- Job: stop clumps over 40 µm in a cell suspension while single cells pass, under up to 19 mm of liquid.
- Neighbour: the round foot of a polypropylene cup, 25.2 mm outside. Measured on the cup's axis, its opening is 22 mm across above this part and 22.8 mm below. The plastic forms round the part's edge at 200 to 230 °C in a cool tool, then shrinks about 1.6%.
- Placing: by robot, within 0.1 mm of the axis. No edge may show outside the cup.
- Below: a dish floor, 2.3 mm down. The part must not touch it when unloaded.
- Load: 10 N from a pestle.
- Contact: buffers, media, 70% ethanol; gamma sterilised; used once.
- Quantity: 1,000,000 a year.

The sieve has to be fine, thin and open enough for melt to pass through its edge. Plain-woven nylon monofilament does this: 40 µm openings, 26% open, 0.08 mm thick. It is bought in rolls and die-cut into plain discs, which the robot can lay at any angle.

The diameter is 24.4 mm. That puts 1.2 mm of edge under the upper plastic and 0.8 mm over the lower, and leaves 0.4 mm of plastic outside the disc, so a 0.1 mm placing error exposes nothing.

If the pestle presses the cloth down to the dish, the edge slopes 2.3 in 11. Its pull is then about 10 / (π × 22) / 0.2 = 0.7 N/mm, an estimate to be tested.

Shrinkage leaves the cloth slack. At 1.6% it sags 22 × √(0.375 × 0.016) = 1.7 mm, which should leave it 0.6 mm off the floor while dry. Nylon also grows in water, and 1.3% more length would bring it down to the floor: 22 × √(0.375 × 0.029) = 2.3 mm. The gap is therefore to be tested with the cloth soaked.

The part in build123d (millimetres):

```python
"""Filter mesh. Woven nylon cloth with 40 µm openings, 26% open."""

from build123d import *

MESH_D = 24.4
MESH_T = 0.08

with BuildPart() as mesh:
    with BuildSketch():
        Circle(MESH_D / 2)
    extrude(amount=MESH_T)

result = mesh.part
```
